The top hook's holder of a 2 t hoist hangs on one pin between two frame plates, and everything hangs on that pin. An overloaded lift puts 31 kN on it before the clutch slips; the rated load is 19.6 kN.

Each plate is 6 mm thick, and their inner faces are 42 mm apart. The rear plate has a 14 mm hole, the front one a 12 mm hole. The holder fills 40.8 mm of the gap, has a bore of 14.1 mm and swings by up to 17 degrees.

A cover's flange lies on the rear plate's outer face and overlaps the hole, so nothing may stand out there. The front cover, over the brake, stays on when the pin is fitted or removed; only the rear one comes off, and then the pin's end is flush in its hole with nothing to grip. One per hoist, 4,000 a year.

Two hole sizes suggest a stepped pin: it goes in from the rear and its shoulder stops at the front plate. The body is 13.9 mm, the spigot 11.9, both with 0.1 mm of play. The ends stay 0.4 mm inside the plates' outer faces, so the rear cover alone keeps the pin in, with no clip. An M6 thread, 8 mm deep, in the rear end takes a screw to draw it out.

Bending decides the steel. If the holder loads the pin evenly, each half pulls 13.8 mm from the plate's middle: 9.8 kN x 13.8 mm / 264 mm³ = 510 MPa at the rated load, and about 800 MPa at 31 kN. The stiff holder shifts the load towards the plates, so the true figure is lower. The spigot's shear is mild, 88 MPa at the rated load.

I turn it from 42CrMo4 bar, then quench and temper it to a yield strength of at least 900 MPa, which this steel reaches at up to 16 mm; tempering alone would leave it too soft. Chamfers lead it through holder and plates.

The model, in CadQuery:

```python
"""Hook pin. It slides in through the rear plate up to its shoulder; the rear cover's flange keeps it there.

z = 0 is midway between the plates, and z points to the front.
"""

import cadquery as cq

PLATE_IN, PLATE_T = 21, 6  # from the middle to each plate's inner face; the plates' thickness
PLATE_OUT = PLATE_IN + PLATE_T
PIN_END = PLATE_OUT - 0.4
HOLDER_PIN = 14
HOLDER_PIN_END = 12
PULL_THREAD, PULL_DEPTH = 6, 8  # the hook pin is drawn out by a screw once the rear cover is off

body, spigot, shoulder = HOLDER_PIN - 0.1, HOLDER_PIN_END - 0.1, PLATE_IN - 0.2

result = (
    cq.Workplane("XY", origin=(0, 0, -PIN_END))
    .circle(body / 2)
    .extrude(PIN_END + shoulder)
    .faces("<Z")
    .chamfer(0.5)
    .faces(">Z")
    .chamfer(0.4)
    .faces(">Z")
    .workplane()
    .circle(spigot / 2)
    .extrude(PIN_END - shoulder)
    .faces(">Z")
    .chamfer(0.8)
    .faces("<Z")
    .workplane()
    .cboreHole(PULL_THREAD - 1, PULL_THREAD, PULL_DEPTH, depth=PULL_DEPTH + 3)
)
```
